Under an electric furnace, the painted sheet floor has openings through which a fitter reaches 220 V heater terminals and a thermocouple head. Each opening is 60 mm along the furnace and 80 mm across, with 6 mm corner radii. Please design what closes one from below.

Taking the opening's centre as datum, there are two pilot holes for 4.2 mm tapping screws, 49 mm to either side across the furnace. The screws have teeth under their heads. Along the furnace, a cooling fan's frame may begin 40 mm from the centre. The cover must keep fingers out and cooling air in, and must be earthed without a wire of its own. It sees warm, dry air and no load but handling. Make 160 a year, four to a machine.

A flat plate is enough, since nothing loads it. It measures 72 × 112 mm, laser-cut from 1.21 mm sheet with 3 mm corners.

The two overlaps differ on purpose. Along the furnace it laps the opening by only 6 mm, which leaves 4 mm to a fan's frame. Across the furnace it laps by 16 mm, because the screws sit there. Their 4.5 mm holes lie 7 mm from the plate's ends.

I choose galvanised sheet and leave it unpainted. The screw's teeth then bite on bare metal, and the screw's thread cuts into the floor's steel, so the plate is earthed through its own fixings. Zinc also spares the coating step. No bend is needed.

CAD program (CadQuery, mm):

```python
"""Terminal cover."""

import cadquery as cq

SHELL_T = 1.21
CLEAR = {3: 3.4, 4: 4.5, 5: 5.5, 6: 6.6, 8: 9, 10: 11}
TERMINAL_COVER = dict(w=60, h=80, lap=(6, 16), screws=[(0, -49), (0, 49)])


def plate(length, width, t, holes=(), radius=3):
    """A flat plate on z = 0; holes are pairs of places and diameter."""
    piece = cq.Workplane("XY").rect(length, width).extrude(t).edges("|Z").fillet(radius)
    for points, d in holes:
        piece = piece.cut(cq.Workplane("XY").pushPoints(points).circle(d / 2).extrude(t, both=True))
    return piece


cover = TERMINAL_COVER

result = plate(
    cover["w"] + 2 * cover["lap"][0],
    cover["h"] + 2 * cover["lap"][1],
    SHELL_T,
    [(cover["screws"], CLEAR[4])],
)
```
